- Top and outer wall of the right-hand wheel carriage under a travelling gantry. A separate flat side plate closes its inner side.
- Datum: rail top, rail centreline, and the column's middle along the rail.
- Wheels: 130 mm diameter, 50 mm wide, centres 65 mm up; one 420 mm ahead, one 614 mm behind.
- Front wheel: fixed 25 mm axle through the wall. Its keeper needs two M5 threads 32 mm apart, 25 mm above the axle.
- Rear wheel: bearing housing with a 64 mm spigot and four M5 screws on a 58 mm square.
- Side plate: 5 mm thick, its inward face 45 mm from the rail centreline.
- The column is bolted to the side plate's inward face. Its ledge lands on the carriage's top at 150 mm height, 33 to 45 mm inward of the rail centreline. It brings up to 3.7 kN; a wheel carries up to 2.2 kN.
- Free length: 520 mm ahead, 800 mm behind.
- Wet air; 40 a year.

Two walls must hold the wheels in line while the column loads the carriage between them. I fold an angle from 5 mm mild steel, 1,260 mm long and 135 mm high, and paint it. A full channel this narrow and deep would swing its first wall into the press tool at the second bend, so the separate side plate suits it. The top is 85 mm wide, which leaves 5 mm for that plate.

With the plate welded on, the section is 90 mm wide. The column's load gives 3,740 × 420 × 614 / 1,034 = 933 N m, or about 23 MPa if both walls share it. It comes in at the side plate, though. That plate alone, with 5 × 135² / 6 = 15,190 mm³, would bear 61 MPa, still far below the steel's 235 MPa. The underside stays open, so wheels go in from below, and the wall ends 15 mm above the rail.

The outer wall has a 25 mm axle hole and a 64.3 mm spigot hole, with the M5 holes around them. The holes that must line up with the side plate are finished in a jig after folding.

CAD program (FreeCAD, mm):

```python
"""Right carriage."""

import math

import FreeCAD as App
import Part
from FreeCAD import Vector

SIDES = (-1, 1)
RIGHT = Vector(1, 0, 0)
CARRIAGE_W, CARRIAGE_T, CARRIAGE_LOW, CARRIAGE_TOP = 90, 5, 15, 150
FRAME_FRONT, FRAME_BACK = -490, 770
WHEEL_D = 130
AXLE_Z, IDLER_Y, DRIVE_Y = WHEEL_D / 2, -420, 614
AXLE_D = 25
KEEPER_PITCH = 32
KEEPER_SCREW_Z = 25
SPIGOT_D = 64
HOUSING_GRID = 58


def folded_section(left, right, low, top, t, y):
    """Section of a bent sheet: a top and a left wall, with an inside bend radius of t."""
    inside, outside = t, 2 * t
    bend_x, bend_z = left + outside, top - outside
    c = math.sqrt(0.5)

    def bend(r):
        return Vector(bend_x - r * c, y, bend_z + r * c)

    a = Vector(right, y, top)
    b = Vector(bend_x, y, top)
    d = Vector(left, y, bend_z)
    e = Vector(left, y, low)
    f = Vector(left + t, y, low)
    g = Vector(left + t, y, bend_z)
    h = Vector(bend_x, y, top - t)
    k = Vector(right, y, top - t)
    curves = [
        Part.LineSegment(a, b),
        Part.Arc(b, bend(outside), d),
        Part.LineSegment(d, e),
        Part.LineSegment(e, f),
        Part.LineSegment(f, g),
        Part.Arc(g, bend(inside), h),
        Part.LineSegment(h, k),
        Part.LineSegment(k, a),
    ]
    return Part.Face(Part.Wire([curve.toShape() for curve in curves]))


def grid(across, along):
    return [(i * across / 2, j * along / 2) for i in SIDES for j in SIDES]


def holes(piece, mouths, way, d, depth):
    """Holes in the piece that is being built."""
    return piece.cut([Part.makeCylinder(d / 2, depth, Vector(*mouth), way) for mouth in mouths])


def axle_holes(piece, x):
    """What both walls of an end carriage have in line; x is the wall's left face."""
    piece = holes(piece, [(x, IDLER_Y, AXLE_Z)], RIGHT, AXLE_D, CARRIAGE_T)
    piece = holes(piece, [(x, DRIVE_Y, AXLE_Z)], RIGHT, SPIGOT_D + 0.3, CARRIAGE_T)
    return holes(piece, [(x, DRIVE_Y + y, AXLE_Z + z) for y, z in grid(HOUSING_GRID, HOUSING_GRID)], RIGHT, 5, CARRIAGE_T)


def make_end_carriage():
    """Top and outer wall of the channel that holds the wheels; it is too deep to fold in one."""
    half = CARRIAGE_W / 2
    section = folded_section(-half, half - CARRIAGE_T, CARRIAGE_LOW, CARRIAGE_TOP, CARRIAGE_T, FRAME_FRONT)
    carriage = section.extrude(Vector(0, FRAME_BACK - FRAME_FRONT, 0))
    carriage = axle_holes(carriage, -half)
    return holes(carriage, [(-half, IDLER_Y + s * KEEPER_PITCH / 2, AXLE_Z + KEEPER_SCREW_Z) for s in SIDES], RIGHT, 5, CARRIAGE_T)


result = make_end_carriage().mirror(Vector(0, 0, 0), Vector(1, 0, 0))
Part.show(result)
```
